- Close the back of a benchtop incubator, carry its connections and cool its electrics.
- Datum: the base's top and the centreline, positive to the right as seen from the front.
- A 50 mm outlet tube passes through at height 378 mm.
- It carries a cord gland (M16, at -200, height 590), a cut-out (M10 neck, at -215, height 460) and a network socket (16 x 14 mm face, at 150, height 590, with a screw 15 mm to each side of its middle).
- It bears on the side panels' flanges (18 mm wide, outer faces at ±292.5), the base's flange (up to 20.5 mm) and the electrics tray's (505 to 527 mm).
- The lid's skirt is fixed over it above 655 mm, and its side lips reach in to ±280.5.
- Above the tray, a triac gives off about 7 A x 1 V = 7 W. There is no fan, and fingers must stay out.
- It stays mostly dry. 3,000 a year.

This is a flat sheet, 1 mm thick, with no folds, since the flanges that it is screwed to stiffen it. It stays mostly dry, so galvanised steel does.

The electrics' heat has to leave by itself. Two bands of slots, 95 mm apart in height, let cool air in below and warm air out above. Each band has 14 slots of 40 x 3 mm, together about 1,650 mm². At 3 mm wide they keep fingers out.

The outlet tube's hole is 52 mm, which leaves 1 mm all round, so the panel can be pulled off over the tube.

Ten 4 mm holes take the screws into sides, base and tray. The lid's two screws need thread here, and 1 mm is less than their 1.3 mm pitch, so those holes have collars. The upper corners are cut away from 278.5 mm outward, 2 mm clear of the lid's lips.

The part in build123d (millimetres):

```python
"""Rear panel. Heights (z) count from the bench, 30 mm below the base's top."""

from build123d import *

WIDTH, HEIGHT, DEPTH = 585, 704, 434
HALF = WIDTH / 2
SKIN = 1
UNDER = 30
SEAM = 685
REAR = DEPTH - 2 * SKIN
TRAY = 535
CLEAR, PILOT, COLLAR = 4, 2.7, 1  # holes for tapping screws 3.5, and the collar of a plunged one
VENT_Z = 408
STUB_D = 50
GLAND_X, NETWORK_X, SOCKET_Z, LIMITER = -200, 150, 620, (-215, 490)
Y = Vector(0, 1, 0)
Z = Vector(0, 0, 1)
BOTH = (-1, 1)
DOWN = (Align.CENTER, Align.CENTER, Align.MAX)
CUT = Mode.SUBTRACT


def at(x, y, z, axis=Z):
    return Plane((x, y, z), z_dir=axis).location


REAR_SCREWS = [at(s * 283, REAR + SKIN, z, Y) for s in BOTH for z in (80, (UNDER + SEAM) / 2, 635)]
REAR_SCREWS += [at(s * 150, REAR + SKIN, z, Y) for z in (40, TRAY + 12) for s in BOTH]
LID_SCREWS = [at(s * 200, DEPTH, 694, Y) for s in BOTH]
NETWORK_SCREWS = [at(NETWORK_X + s * 15, REAR + SKIN, SOCKET_Z, Y) for s in BOTH]


def holes(places, d, reach=8):
    with Locations(*places):
        Cylinder(d / 2, 2 * reach, mode=CUT)


def plunged(places, depth):
    """Tapping holes in the 1 mm sheet that begins so deep under the heads; each has a collar on the far side"""
    with Locations(*[place * Pos(Z=-depth - SKIN) for place in places]):
        Cylinder((PILOT + SKIN) / 2, COLLAR, align=DOWN)
    holes(places, PILOT)


with BuildPart() as rear:
    with BuildSketch(Plane.XZ.offset(-REAR)):
        with Locations((0, (UNDER + HEIGHT - 3) / 2)):
            Rectangle(WIDTH - 3, HEIGHT - 3 - UNDER)
        with Locations(*[(s * HALF, HEIGHT) for s in BOTH]):
            Rectangle(28, 2 * (HEIGHT - SEAM + 1), mode=CUT)
        for x, z, d in ((0, VENT_Z, STUB_D + 2), (GLAND_X, SOCKET_Z, 16.2), (*LIMITER, 10.2)):
            with Locations((x, z)):
                Circle(d / 2, mode=CUT)
        with Locations((NETWORK_X, SOCKET_Z)):
            Rectangle(17, 15, mode=CUT)
        with Locations((0, 570), (0, 665)), GridLocations(50, 8, 7, 2):
            SlotOverall(40, 3, mode=CUT)
    extrude(amount=-SKIN)
    holes(REAR_SCREWS + NETWORK_SCREWS, CLEAR)
    plunged(LID_SCREWS, SKIN)

result = rear.part
```
